Background: the side of a machine cabin has a welded steel frame. A horizontal member at waist height ties the two corner posts together and separates the doors above from the fixed panels below.

Requirements, measured from the rear post's inner face:
- The front post's inner face is at 1,126 mm. Both posts are 60 × 60 mm square tube, and the member lies flush with them.
- An intermediate 60 × 60 mm post stands on top, centred at 448 mm, and brings down about 500 N.
- Two lower panels hook over the top with 2 mm sheet tongues. Their M5 screws come from above, on the member's centre line, at 68, 315, 581 and 1,013 mm.
- The panels come off for service, so the screws must go in from one side only.
- Dry hall with board dust. 60 a year.

The member has to fit between two 60 mm posts, carry a third, and take screws from above with no access from below. Square tube of 60 × 60 × 6 in S235 does all three. It is sawn to 1,126 mm with square ends, which sit flat on the posts for welding.

The wall is set by the threads more than by strength. At 6 mm, M5 gets seven full turns straight in the tube, so no nuts or inserts are needed. The four holes go through the top wall only.

The intermediate post bends the rail with 500 N × 448 × 678 / 1,126 = 135 N·m. With a section modulus of about 20,000 mm³ that is 7 N/mm², and the rail sags about 0.1 mm, so the doors' gap above stays even.

The model, in FreeCAD:

```python
"""Waist rail. X runs toward the front post: the rear post's inner face is at x = -1188, the front post's at x = -62. Z is up from the tube's axis."""

import FreeCAD as App
import Part
from FreeCAD import Vector

X = Vector(1, 0, 0)
SHEET = 2  # steel of all skins
TUBE, TUBE_WALL, TUBE_CORNER = 60, 6, 9  # the wall holds threads to M6
LENGTH = 1250
FACE_DEPTH = 40
SEAM_X = -740
GAP = 6
FRONT, REAR = -SHEET - TUBE / 2, SHEET + TUBE / 2 - LENGTH  # centres of the frame's tubes
DOOR_FRONT = -FACE_DEPTH - 5
FRONT_DOOR, REAR_DOOR = DOOR_FRONT - SEAM_X - GAP / 2, LENGTH + SEAM_X - GAP / 2
PANEL_SCREW = 130


def rod(diameter, start, end, at):
    return [Part.makeCylinder(diameter / 2, end - start, Vector(x, y, start)) for x, y in at]


def slab(width, height, radius, start, end):
    """A rounded rectangle, extruded along X."""
    box = Part.makeBox(end - start, width, height, Vector(start, -width / 2, -height / 2))
    corners = [e for e in box.Edges if abs(e.tangentAt(e.FirstParameter).dot(X)) > 0.99]
    return box.makeFillet(radius, corners)


def square_tube(start, end, size=TUBE, wall=TUBE_WALL, corner=TUBE_CORNER):
    outside = slab(size, size, corner, start, end)
    inside = slab(size - 2 * wall, size - 2 * wall, corner - wall, start, end)
    return outside.cut(inside)


def panel_screws(width, start):
    return [start + PANEL_SCREW, start + width - PANEL_SCREW]


rail = square_tube(REAR + TUBE / 2, FRONT - TUBE / 2)
rail = rail.cut(rod(5, TUBE / 2 - TUBE_WALL, TUBE / 2, [(x, 0) for x in panel_screws(FRONT_DOOR, SEAM_X + GAP / 2) + panel_screws(REAR_DOOR, -LENGTH)]))

result = rail
Part.show(result)
```
